This housing joins a robot's elbow drive to the drive that rolls its forearm. It rides at the end of the lower arm, so weight matters. 400 a year, IP54.

Datum: the elbow axis (y) at the forearm's middle plane; x back, z up.
- Elbow reducer: bore 136 H7, seat face at y -88, sixteen M8 on a 151 circle.
- Its motor: face at y +15, pilot 95, four M8 on a 115 circle, shaft seal 47.
- Roll reducer, axis along x at z 150: bore 110 H7, front face at x -219, seat at x -195, twelve M5 from behind on an 88 circle.
- Behind it a spur pair in oil, 81 and 63 mm across, the second axis 69 mm toward +y. A flat cover closes it at x -145, on seven M5 and two 5 mm dowels.
- End stops: polyurethane blocks, 93 to 135 mm from the elbow axis, y -61 to -87, met 30° above forward.
- Zero marks: the roll axis's pointer, on a face at y -75 with two M4 at x -194, z 142 and 166; a 6 mm gauge pin for the elbow, from below at x 0, y -74.
- On top: two M8 at z 233, 40 mm apart, free for fittings.

Peak torques: elbow 1020 N m, roll 210 N m.

Two drives at right angles and an oil room have to share one stiff, light body. A cored sand casting in A356 does this at 400 a year; iron would weigh 2.7 times as much at the end of the arm.

At the elbow reducer's seat the body is 172 mm across, which leaves 6.5 mm of metal outside the M8 threads. The motor sits on the far face of the same drum, on a 25 mm wall that also holds the shaft seal. The roll barrel is 146 mm across, 18 mm of wall round its bore.

The 1020 N m pass through the neck between drum and barrel, so that is 114 mm wide; beside the drum it is stepped back to 72 mm, to clear the motor. One pocket, open toward +y, lightens it and leaves a 20 mm web on the reducer's side.

The gear room is cored open to the rear, so the 81 mm gear goes in from there before the cover. A lug on the drum meets the stop blocks, and a rib runs to it from under the barrel. Machined faces carry 3 mm of stock.

CAD program (build123d, mm):

```python
"""Elbow housing."""

import math
from functools import cache
from typing import NamedTuple
from build123d import *

ARM_LENGTH = 780
ELBOW_RISE = 150
RANGE_3 = (-80, 200)  # from square to the lower arm
X, Y, Z = Vector(1, 0, 0), Vector(0, 1, 0), Vector(0, 0, 1)
DRAFT = 1.5
STOCK = 3  # on cast faces that are machined
LEAD_IN = 0.8
SQUEEZE = 0.15  # of a flat gasket's thickness
PITCH = {3: 0.5, 4: 0.7, 5: 0.8, 6: 1, 8: 1.25, 10: 1.5, 12: 1.75}
CLEAR = {3: 3.4, 4: 4.5, 5: 5.5, 6: 6.6, 8: 9, 10: 11}
SINK = {4: 7.5, 5: 9.5, 6: 11, 8: 14, 10: 17.5}


class Holes(NamedTuple):
    """Like holes that start at the points `at` and run against `up`: drill (through), blind, sink (flat floor), ream or tap (blind, or through)."""
    at: list
    up: Vector
    d: float
    depth: float
    kind: str = "drill"

    @property
    def drill(self):
        return round(self.d - PITCH[self.d] + 0.04, 1) if "tap" in self.kind else self.d - 0.2 * ("ream" in self.kind)

    @property
    def drilled(self):
        return self.depth + {"tap": 2.5 * PITCH.get(self.d, 0), "ream": 1.5}.get(self.kind, 0)


class Seat(NamedTuple):
    """A stepped bore under the plane `on`: (diameter, depth) from the widest; the diameters in `fits` are H7 and have a lead-in."""
    on: Plane
    steps: list
    fits: tuple = ()


def across(y, x=0, z=0):
    """A plane with its normal along +y."""
    return Plane((x, y, z), X, Y)


def along(x, y=0, z=0):
    """A plane with its normal along +x."""
    return Plane((x, y, z), Y, X)


def back(on):
    return Plane(on.origin, on.x_dir, -on.z_dir)


def polar(r, angle):
    return r * math.cos(math.radians(angle)), r * math.sin(math.radians(angle))


def spread(count, start=0):
    return [start + 360 * k / count for k in range(count)]


def points(on, spots):
    return [on.from_local_coords(spot) for spot in spots]


def ring(on, diameter, angles):
    return points(on, [polar(diameter / 2, a) for a in angles])


def corners(x, y):
    return [(x, y), (-x, y), (-x, -y), (x, -y)]


class Cycloid(NamedTuple):
    """Two-stage cycloidal reducer; z runs from its output face to the motor."""
    out: float
    body: float
    flange: float
    circle: float
    bolt: int
    front: float
    seat: float
    rear: float
    rows: tuple
    crank: float
    sun: float
    hub: float
    seal: tuple


class Motor(NamedTuple):
    """AC servo motor; z runs from its flange face to the encoder."""
    size: float
    pilot: float
    spigot: float
    circle: float
    bolt: int
    flange: float
    shaft: int
    reach: float
    rotor: float
    ends: tuple
    cap: float
    sockets: tuple


SMALL = Cycloid(112, 136, 166, 151, 8, 28, 46, 66, ((92, (-19, 0, 19)), (60, (-15, 15))), 32, 18, 35, (35, 47, 7))
CASE_BOLTS = spread(16, 11.25)
MOTOR_FACE = 149
MOTOR_WALL = 25
MOTOR_100 = Motor(100, 95, 3, 115, 8, 10, 19, 55, 58, (150, 220, 250), 80, ((28, 180), (20, 235)))
STOP_PAD = (42, 26, 28)
JOINT_Y = -134  # both joint faces of the lower arm
DRIVE_3 = across(JOINT_Y)
ROOT_X = -243
DRIVE_4 = along(ROOT_X, 0, ELBOW_RISE)
HOLLOW_BODY, HOLLOW_SEAT, HOLLOW_CIRCLE = 110, 48, 88
HOLLOW_BOLTS = spread(12, 15)


def case_seat(drive, unit):
    return Seat(back(drive.offset(unit.seat)), [(unit.body, unit.rear - unit.seat + 2)], (unit.body,))


def case_taps(drive, unit):
    return Holes(ring(drive.offset(unit.seat), unit.circle, CASE_BOLTS), -drive.z_dir, unit.bolt, 2 * unit.bolt + 1, "tap")


def motor_seat(drive, unit, motor):
    steps = [(motor.pilot, motor.spigot + 1), (unit.seal[1], MOTOR_WALL - 5), (unit.hub + 6, MOTOR_WALL + 2)]
    return Seat(drive.offset(MOTOR_FACE), steps, (motor.pilot, unit.seal[1]))


def motor_taps(face, motor):
    return Holes(ring(face, motor.circle, spread(4, 45)), face.z_dir, motor.bolt, 2 * motor.bolt + 1, "tap")


POINTER_SCREWS = [(6, -12), (6, 12)]
POINTER_TIP = (-43, -4)
STOP_3, STOP_3_R, LUG_HALF = across(-74, 0, ARM_LENGTH), 93, 8
ELBOW_R, BARREL_R, LOBE_R, BARREL_X = 88, 73, 56, (-219, -145)
ELBOW_NECK, ELBOW_NECK_Y = [(-76, -40), (-112, 2), (-152, 39), (-214, 72), (-214, 120), (-150, 120), (-150, 95), (-126, 88), (0, 88), (0, -40)], (-54, 60)
CHEST, CHEST_Y = [(-214, 76), (-200, 70), (-142, 70), (-108, 64), (-108, 84), (-142, 86), (-142, 125), (-214, 125)], -66  # runs out in a rib to the stop lug
ELBOW_POCKET = [(-86, 12), (-112, 38), (-112, 70), (-50, 70), (-70, 46)]  # far side
MOTOR_3_STEP = [(-54, 104), (-80, 62), (-102, 18), (-134, -14), (-134, -100), (100, -100), (100, 104)]  # far side
ELBOW_WEB = 20
ELBOW_TOOLING = Holes([Vector(x, ELBOW_NECK_Y[0] + ELBOW_WEB, z) for x, z in ((-101, 59), (-76, 62))], Y, 6.6, 56)
ELBOW_GAUGE = Holes([Vector(0, STOP_3.origin.Y, 1.5 - ELBOW_R)], -Z, 6, 7, "ream through")
MODULE = 1.5
GEAR_TEETH = 52
PINION_TEETH = 40
GEAR_CENTRES = MODULE * (GEAR_TEETH + PINION_TEETH) / 2
GEAR_Z = 78  # on the hollow shaft
CHAMBER_R, CHAMBER_X = (50, 40), -181
COVER_CUT = 58
COVER_GASKET = 0.5
COVER = along(BARREL_X[1], 0, ELBOW_RISE)
CHAMBER_RIM = COVER.offset(-(1 - SQUEEZE) * COVER_GASKET)
COVER_SCREWS = [polar(62, a) for a in (80, 130, 180, 230)] + [(GEAR_CENTRES + u, v) for u, v in ((0, 48), (48, 0), (0, -48))]
COVER_DOWELS = [polar(62, 205), (GEAR_CENTRES - 30, 53)]
COVER_TAPS = Holes(points(CHAMBER_RIM, COVER_SCREWS), X, 5, 12, "tap")
COVER_PINS = Holes(points(CHAMBER_RIM, COVER_DOWELS), X, 5, 8, "ream")
HOLLOW_SEAT_BORE = Seat(back(along(BARREL_X[0], 0, ELBOW_RISE)), [(HOLLOW_BODY, ROOT_X + HOLLOW_SEAT - BARREL_X[0])], (HOLLOW_BODY,))
HOLLOW_SINKS = Holes(ring(along(CHAMBER_X, 0, ELBOW_RISE), HOLLOW_CIRCLE, HOLLOW_BOLTS), X, SINK[5], 2, "sink")
HOLLOW_HOLES = Holes(ring(DRIVE_4.offset(HOLLOW_SEAT), HOLLOW_CIRCLE, HOLLOW_BOLTS), -X, CLEAR[5], CHAMBER_X - ROOT_X - HOLLOW_SEAT)
BOSS_D, ELBOW_BOSSES, ELBOW_BOSS_Z = 22, (-203, -163), 233
ELBOW_BOSS_TAPS = Holes([Vector(x, 0, ELBOW_BOSS_Z) for x in ELBOW_BOSSES], Z, 8, 12, "tap")
POINTER = Plane((-200, -75, ELBOW_RISE - POINTER_TIP[1]), X, -Y)
POINTER_TAPS = Holes(points(POINTER, POINTER_SCREWS), -Y, 4, 9.5, "tap")
ELBOW_PLUG = Holes(ring(DRIVE_3.offset(MOTOR_FACE), 116, [90]), Y, 8, 11, "tap")
ELBOW_INLET = Holes(ELBOW_PLUG.at, Y, 6, MOTOR_WALL + 2)
ELBOW_DRAIN = Holes([Vector(-170, CHEST_Y + 0.3, 110)], -Y, 8, 11, "tap")  # lets the oil out of the gear room
ELBOW_DRAIN_WAY = Holes(ELBOW_DRAIN.at, -Y, ELBOW_DRAIN.drill, 42)


def turned(outline, on=Plane.XY, mode=Mode.ADD):
    """Revolves (radius, z) points about the normal of `on`."""
    with BuildSketch(Plane(on.origin, on.x_dir, -on.y_dir)) as section:
        with BuildLine():
            Polyline(*outline, close=True)
        make_face()
    revolve(section.sketch, Axis(on.origin, on.z_dir), mode=mode)


def disc(diameter, z0, z1, on=Plane.XY, at=((0, 0),), mode=Mode.ADD):
    with Locations(on.offset(min(z0, z1))), Locations(*at):
        Cylinder(diameter / 2, abs(z1 - z0), align=(Align.CENTER, Align.CENTER, Align.MIN), mode=mode)


def block(xs, ys, zs, on=Plane.XY, mode=Mode.ADD):
    with Locations(on), Locations((min(xs), min(ys), min(zs))):
        Box(*(abs(b - a) for a, b in (xs, ys, zs)), align=Align.MIN, mode=mode)


def outline(corner_points, radius=0):
    """A polygon on the XY plane, its corners rounded by one radius or by one each."""
    area = sum(a[0] * b[1] - a[1] * b[0] for a, b in zip(corner_points, [*corner_points[1:], corner_points[0]]))
    with BuildSketch() as sketch:
        with BuildLine():
            Polyline(*corner_points[::1 if area > 0 else -1], close=True)
        make_face()
        for corner, r in zip(corner_points, radius if isinstance(radius, (list, tuple)) else [radius] * len(corner_points)):
            if r:
                fillet(sketch.vertices().sort_by_distance((*corner, 0))[0], r)
    return upward(sketch.sketch)


def upward(sketch):
    face = sketch.face()
    return face if face.normal_at().Z > 0 else -face


def egg(a, b):
    """The outline round two circles (x, y, radius)."""
    heading, lean = math.degrees(math.atan2(b[1] - a[1], b[0] - a[0])), math.degrees(math.acos((a[2] - b[2]) / math.dist(a[:2], b[:2])))
    rim = lambda c, angle: Vector(c[:2]) + Vector(polar(c[2], heading + angle))
    with BuildSketch() as sketch:
        with BuildLine():
            ThreePointArc(rim(a, lean), rim(a, 180), rim(a, -lean))
            Line(rim(a, -lean), rim(b, -lean))
            ThreePointArc(rim(b, -lean), rim(b, 0), rim(b, lean))
            Line(rim(b, lean), rim(a, lean))
        make_face()
    return upward(sketch.sketch)


def sector(centre, half, inner, outer, inset=0):
    """A block round the origin; its end faces lie `inset` behind the rays at `half` either side of `centre`."""
    corner = lambda r, s: Vector(polar(r, centre + s * half)) - Vector(polar(inset, centre + s * (half + 90)))
    with BuildSketch() as sketch:
        with BuildLine():
            Polyline(corner(inner, -1), corner(outer, -1), corner(outer, 1), corner(inner, 1))
            ThreePointArc(corner(inner, 1), polar(corner(inner, 1).length, centre), corner(inner, -1))
        make_face()
        fillet(sketch.vertices(), 3)
    return upward(sketch.sketch)


def rounded(x, y, width, height, radius=0):
    return outline([(x + u, y + v) for u, v in corners(width / 2, height / 2)], radius)


def drafted(face, on, below, above, edge=0, draft=DRAFT, mode=Mode.ADD):
    """Extrudes an outline both ways from the parting plane `on`, with draft, and rounds its two rims."""
    with BuildPart() as slab:
        if below:
            extrude(face, -below, taper=draft)
            mirror(slab.part, about=Plane.XY, mode=Mode.REPLACE)
        if above:
            extrude(face, above, taper=draft)
        if edge:
            levels = slab.edges().group_by(Axis.Z)
            fillet([e for amount, rim in ((below, levels[0]), (above, levels[-1])) if amount for e in rim], edge)
    add(on.location * slab.part, mode=mode)


def sideways(face, y0, y1, edge=0, parting=0, draft=DRAFT, mode=Mode.ADD):
    """The same for an (x, z) outline that is drawn from the sand along y."""
    drafted(face, Plane((0, parting, 0), X, -Y), parting - y1, parting - y0, edge, draft, mode)


def stud(at, up, diameter, height, slope=6, mode=Mode.ADD):
    """A cast boss, from its top face at `at` down."""
    turned([(0, 0), (diameter / 2, 0), (diameter / 2 + height * math.tan(math.radians(slope)), -height), (0, -height)], Plane(at, z_dir=up), mode)


def blend(part, radius, where=lambda p: True):
    """Fillets the corners in which the last feature meets what was there."""
    fillet([e for e in part.edges(Select.NEW) if where(e @ 0.5)], radius)


def drill(*patterns):
    """Threads are plain, at the major diameter; blind holes end in the drill's point."""
    for h in patterns:
        r, core = h.d / 2, h.drill / 2
        if h.kind in ("tap", "ream"):
            end = [(r, -h.depth), (core, -h.depth), (core, -h.drilled), (0, -h.drilled - 0.6 * core)]
        elif h.kind == "blind":
            end = [(r, -h.depth), (0, -h.depth - 0.6 * r)]
        else:
            end = [(r, -h.depth - 2 * (h.kind != "sink")), (0, -h.depth - 2 * (h.kind != "sink"))]
        with BuildPart() as tool:
            turned([(0, STOCK), (r, STOCK), *end])
        with Locations(*[Plane(p, z_dir=h.up) for p in h.at]):
            add(tool.part, mode=Mode.SUBTRACT)


def bore(*seats):
    for seat in seats:
        section, top = [(0, STOCK + 4), (seat.steps[0][0] / 2 + LEAD_IN * (seat.steps[0][0] in seat.fits), STOCK + 4)], 0
        for d, depth in seat.steps:
            section += [(d / 2 + LEAD_IN, -top), (d / 2, -top - LEAD_IN)] if d in seat.fits else [(d / 2, -top)]
            section.append((d / 2, -depth))
            top = depth
        turned([*section, (0, -top)], seat.on, Mode.SUBTRACT)


def skim(on, diameter, height=10):
    """A round machined face."""
    disc(diameter, 0, height, on, mode=Mode.SUBTRACT)


def level(on, xs=(-300, 300), ys=(-300, 300), height=10):
    """A flat machined face."""
    block(xs, ys, (0, height), on, Mode.SUBTRACT)


def grease_room(drive, unit, top):
    """The cored chamber behind a cycloidal reducer, with a print through each end."""
    r, hole, roof = unit.body / 2 - STOCK, unit.hub / 2, MOTOR_FACE - MOTOR_WALL
    turned([(0, unit.seat - 36), (r - 4, unit.seat - 35), (r, unit.seat - 12), (r, unit.rear + 6), (top, roof), (hole, roof), (hole, MOTOR_FACE),
            (hole - 2, MOTOR_FACE + 26), (0, MOTOR_FACE + 28)], drive)


def chamber_outline():
    return egg((0, 0, CHAMBER_R[0]), (GEAR_CENTRES, 0, CHAMBER_R[1]))


@cache
def elbow_blank():
    seat, face = JOINT_Y + SMALL.seat - STOCK, JOINT_Y + MOTOR_FACE + STOCK
    with BuildPart() as barrel:
        turned([(0, -8), (BARREL_R, -8), (BARREL_R, 84), (0, 84)], along(BARREL_X[0], 0, ELBOW_RISE))
        with BuildPart():
            extrude(COVER.offset(10) * egg((0, 0, BARREL_R - 0.5), (GEAR_CENTRES, 0, LOBE_R)), 70, dir=-X)
            sideways(outline([(-196, 60), (-130, 60), (-130, 240), (-196, 240)]), -130, 130, mode=Mode.INTERSECT)
        front, rear = BARREL_X[0] - STOCK - 1.5, BARREL_X[1] + STOCK + 2
        sideways(outline([(front, 60), (rear, 60), (rear, 240), (front, 240)]), -130, 130, draft=1.1, mode=Mode.INTERSECT)
    with BuildPart() as blank:
        turned([(0, seat), (ELBOW_R - 2, seat), (ELBOW_R + 0.5, 0), (ELBOW_R, face), (0, face)], across(0))
        with BuildPart():
            sideways(outline(ELBOW_NECK, [0, 90, 120, 0, 0, 0, 0, 40, 0, 0]), *ELBOW_NECK_Y, 4)
            sideways(outline(MOTOR_3_STEP), face, ELBOW_NECK_Y[1] + 1, parting=ELBOW_NECK_Y[1] + 1, draft=5, mode=Mode.SUBTRACT)
        add(barrel.part)
        sideways(outline(CHEST, 4), CHEST_Y, 0, 3)
        extrude(back(across(ELBOW_NECK_Y[0] + 4)) * sector(90 + sum(RANGE_3) / 2, LUG_HALF, ELBOW_R - 12, STOP_3_R + STOP_PAD[0], -1), ELBOW_NECK_Y[0] + 4 - seat, taper=DRAFT)
        for x in ELBOW_BOSSES:
            stud(Vector(x, 0, ELBOW_BOSS_Z + STOCK), Z, BOSS_D, 20, 10)
            blend(blank, 4)
        extrude(POINTER.offset(-12) * rounded(6, 0, 20, 46, 6), 12 + STOCK, taper=5)
        blend(blank, 3)
    return blank.part


@cache
def elbow_cores():
    with BuildPart() as room_3:
        grease_room(DRIVE_3, SMALL, 60)
    with BuildPart() as gears:
        r = HOLLOW_BODY / 2 - STOCK
        turned([(0, -6), (r - 6, -2), (r, 0), (r, HOLLOW_SEAT - STOCK), (35, HOLLOW_SEAT - STOCK), (35, GEAR_Z), (0, GEAR_Z)], DRIVE_4)
        extrude(along(CHAMBER_X, 0, ELBOW_RISE) * chamber_outline(), 70, dir=X)
        sideways(outline([(-260, 60), (-116, 60), (-116, 240), (-260, 240)]), -130, 130, draft=2, mode=Mode.INTERSECT)
    with BuildPart() as neck:
        extrude(Plane((0, ELBOW_NECK_Y[0] + ELBOW_WEB, 0), X, -Y) * outline(ELBOW_POCKET, [4, 20, 10, 4, 60]), 130, dir=Y)
    return [room_3.part, gears.part, neck.part]


with BuildPart() as elbow:
    add(elbow_blank())
    add(elbow_cores(), mode=Mode.SUBTRACT)
    level(back(DRIVE_3.offset(SMALL.seat)))
    skim(DRIVE_3.offset(MOTOR_FACE), 150)
    skim(HOLLOW_SEAT_BORE.on, 2 * BARREL_R + 10)
    level(CHAMBER_RIM, (-100, 150), (-COVER_CUT - 1, 100))
    level(Plane.XY.offset(ELBOW_BOSS_Z))
    level(POINTER, (-20, 30), (-30, 30))
    bore(case_seat(DRIVE_3, SMALL), motor_seat(DRIVE_3, SMALL, MOTOR_100), HOLLOW_SEAT_BORE)
    drill(case_taps(DRIVE_3, SMALL), motor_taps(DRIVE_3.offset(MOTOR_FACE), MOTOR_100), ELBOW_PLUG, ELBOW_INLET)
    drill(HOLLOW_SINKS, HOLLOW_HOLES, COVER_TAPS, COVER_PINS, ELBOW_BOSS_TAPS, POINTER_TAPS, ELBOW_GAUGE, ELBOW_DRAIN, ELBOW_DRAIN_WAY, ELBOW_TOOLING)

result = elbow.part
```
